- Locks a swinging grab handle by entering slots in a pole. A spring drives it in, and a knob pulls it out by 8 mm.
- Datum: the nose of its housing; inward is toward the pole.
- Inward: slots 8.2 mm wide run through steel from 0.8 to 5.25 mm on the axis and, as the pole is round, from 1.2 to 5.75 mm at their flanks.
- Outward: guide bore 8.1 mm to 8 mm; chamber 11 mm to 25.5 mm; then a cap with a 6.7 mm bore to 41.5 mm.
- Spring: 8.4 mm inside, 10.2 mm outside, 15 mm long when fitted, against the cap. It must not be crushed solid.
- Knob: M5 insert, 8 mm deep, its face at 42.5 mm. It is screwed on last, when only the far end can be reached, with a screwdriver.
- Load: 4,700 N crosswise in the slot.
- Indoors, 20 pulls a day; 30,000 a year.

Crosswise load decides the material. It acts about 3.3 mm beyond the nose, so the 7.9 mm body sees 4,700 x 3.3 / 48.4 mm³ = 320 MPa. Mild steel of 235 MPa would bend; hardened 23MnB4 bolt steel does not.

The stepped round shape is cold headed from wire and its M5 thread is rolled, which wastes almost nothing.

The tip reaches 7 mm inward. Its lead cone takes 1.6 mm, so the full diameter ends at 5.4 mm: past the steel on the axis, but 0.35 mm short of its end at the flanks. There it bears over 4.2 mm. The flanks are flat and the body is round, so they touch along a line, and the slot's steel, of 355 MPa, dents until it carries the load at about three times that: 4,700 / (4.2 x 1,065) = 1.05 mm wide, which is only some 0.035 mm deep. The lock still holds, with that much more play. Pulled 8 mm, the tip is 1 mm inside the nose.

A collar, 10.6 x 2.5 mm, rests on the chamber's floor and seats the spring. At 17.5 mm the body steps down to a 6.5 mm stem. That shoulder meets the cap after exactly 8 mm and spares the spring.

A slot, 1.2 mm wide and 1.5 mm deep, in the tip takes the screwdriver while the knob is tightened.

The model, in CadQuery:

```python
"""Plunger."""

import cadquery as cq

BARREL_L = 38.5
GUIDE_L = 8
CAP_L = 13
PLUNGER_D = 7.9
PLUNGER_OUT = 7
LEAD_W, LEAD_L = 0.9, 1.6  # the cone that finds the hole
TIP_SLOT_W, TIP_SLOT_L = 1.2, 1.5  # a screwdriver holds the plunger while the knob is screwed on or off
COLLAR_D, COLLAR_L = 10.6, 2.5
STEM_D = 6.5
STEM_THREAD, STEM_PITCH, STEM_THREAD_L = 5, 0.8, 7  # M5
STROKE = 8
KNOB_FLOOR = 42.5
SPRING_AT = GUIDE_L + COLLAR_L
SHOULDER_AT = BARREL_L - CAP_L - STROKE


def plunger_outline():
    """Radius and height round the plunger from tip to knob, before its thread is rolled."""
    r, blank, end = PLUNGER_D / 2, (STEM_THREAD - 0.65 * STEM_PITCH) / 2, KNOB_FLOOR + STEM_THREAD_L
    return [(0, -PLUNGER_OUT), (r - LEAD_W, -PLUNGER_OUT), (r, LEAD_L - PLUNGER_OUT), (r, GUIDE_L),
            (COLLAR_D / 2, GUIDE_L), (COLLAR_D / 2, SPRING_AT), (r, SPRING_AT), (r, SHOULDER_AT),
            (STEM_D / 2, SHOULDER_AT), (STEM_D / 2, KNOB_FLOOR), (blank, KNOB_FLOOR), (blank, end), (0, end)]


plunger = cq.Workplane("XZ").polyline(plunger_outline()).close().revolve(360, (0, 0, 0), (0, 1, 0))

thread = (
    cq.Workplane("XY", origin=(0, 0, KNOB_FLOOR + STEM_PITCH))
    .circle(STEM_THREAD / 2)
    .extrude(STEM_THREAD_L - STEM_PITCH)
)
tip_slot = (
    cq.Workplane("XY", origin=(0, 0, -PLUNGER_OUT))
    .rect(PLUNGER_D, TIP_SLOT_W)
    .extrude(TIP_SLOT_L)
)

result = plunger.union(thread).cut(tip_slot)
```
